A replaceable cushion is wanted for an eyelash curler. Lashes are pressed between it and a steel blade.

Its seat is a steel trough, curved to a 17 mm radius along the middle and spanning 59 degrees each side of centre. Inside, the trough is 2.8 mm wide with walls 1.8 mm high and 0.35 mm corner radii. Two round heads stand on its floor, 5.9 mm either side of centre, each 2.6 mm across and 0.5 mm high.

- The blade is 1 mm thick with rounded edges. It comes down on the middle of the cushion with up to 75 N and sinks in 0.6 mm. It must never reach the trough's walls.
- Above the walls, a comb stands 1.5 mm in front of the cushion's middle line.
- Users change it with their fingers, but it must not fall out in use.
- It meets skin, tears, make-up and wiping.
- 500,000 a year, plus refills.

Silicone suits skin, tears and repeated pressing, and compression moulding gives this small curved bar in many cavities at once.

The body is 2.8 mm wide and 3.3 mm high, so it stands 1.5 mm above the trough's walls. With the blade 0.6 mm deep, 0.9 mm remains before the edge is level with the steel. Its front side stays 0.1 mm behind the comb.

Friction holds it. The lowest 1.5 mm is a foot 3.2 mm wide, squeezed by 0.4 mm between the walls. The part above is no wider than the trough. The comb leaves no room to pinch it, so a fingernail must lift it from the rear, which is to be tested. The lower corners are rounded to 0.75 mm, more than the trough's own corners, which helps the foot start.

Two notches underneath, 2.8 mm wide and 0.5 mm high, clear the heads, so the cushion sits flat on the floor. The upper long edges are rounded to 0.4 mm and the upper ends to 1.2 mm.

CAD program (FreeCAD, mm):

```python
"""Pad. The origin is the centre of the trough's curve, 0.7 mm below the trough's floor, so the underside lies at z = 0.7; +X is the front."""

from math import sqrt
import FreeCAD as App
import Part
from FreeCAD import Vector

BLADE_R = 17
JAW_T = 0.7
JAW_BEND = 0.35
JAW_ARC = 59
PAD_W, PAD_H, PAD_EDGE, PAD_END = 2.8, 3.3, 0.4, 1.2
PAD_SQUEEZE, PAD_FOOT = 0.4, 1.5  # a wider foot holds the pad in the trough
LINK_Y = 5.9
UPSET_H = 0.5
NOTCH_W = 2.8
LINK_X = sqrt(BLADE_R**2 - LINK_Y**2)
LINK_ENDS = [Vector(LINK_X, y, JAW_T / 2) for y in (-LINK_Y, LINK_Y)]


def curved_bar(width, low, high, corner):
    """A bar on the trough's curve, with its lower corners rounded."""
    x0, x1 = BLADE_R - width / 2, BLADE_R + width / 2
    mid = corner * (1 - sqrt(0.5))
    a = Vector(x0 + corner, 0, low)
    b = Vector(x1 - corner, 0, low)
    c = Vector(x1, 0, low + corner)
    d = Vector(x1, 0, high)
    e = Vector(x0, 0, high)
    f = Vector(x0, 0, low + corner)
    section = [
        Part.LineSegment(a, b),
        Part.Arc(b, Vector(x1 - mid, 0, low + mid), c),
        Part.LineSegment(c, d),
        Part.LineSegment(d, e),
        Part.LineSegment(e, f),
        Part.Arc(f, Vector(x0 + mid, 0, low + mid), a),
    ]
    face = Part.Face(Part.Wire([s.toShape() for s in section]))
    bar = face.revolve(Vector(0, 0, 0), Vector(0, 0, 1), 2 * JAW_ARC)
    return bar.rotated(Vector(0, 0, 0), Vector(0, 0, 1), -JAW_ARC)


def top_edges(shape, curve):
    """The edges of the top face that lie on the given type of curve."""
    top = max(shape.Faces, key=lambda face: face.CenterOfMass.z)
    return [edge for edge in top.Edges if isinstance(edge.Curve, curve)]


pad = curved_bar(PAD_W, JAW_T, JAW_T + PAD_H, JAW_BEND + PAD_SQUEEZE)
pad = pad.makeFillet(PAD_END, top_edges(pad, Part.Line))
pad = pad.makeFillet(PAD_EDGE, top_edges(pad, Part.Circle))
pad = pad.fuse(
    curved_bar(PAD_W + PAD_SQUEEZE, JAW_T, JAW_T + PAD_FOOT, JAW_BEND + PAD_SQUEEZE)
).removeSplitter()

# room for the two heads on the trough's floor
notch = Vector(2 * PAD_W, NOTCH_W, JAW_T + 2 * UPSET_H)
notches = [
    Part.makeBox(notch.x, notch.y, notch.z, end - notch * 0.5) for end in LINK_ENDS
]
result = pad.cut(notches).removeSplitter()
Part.show(result)
```
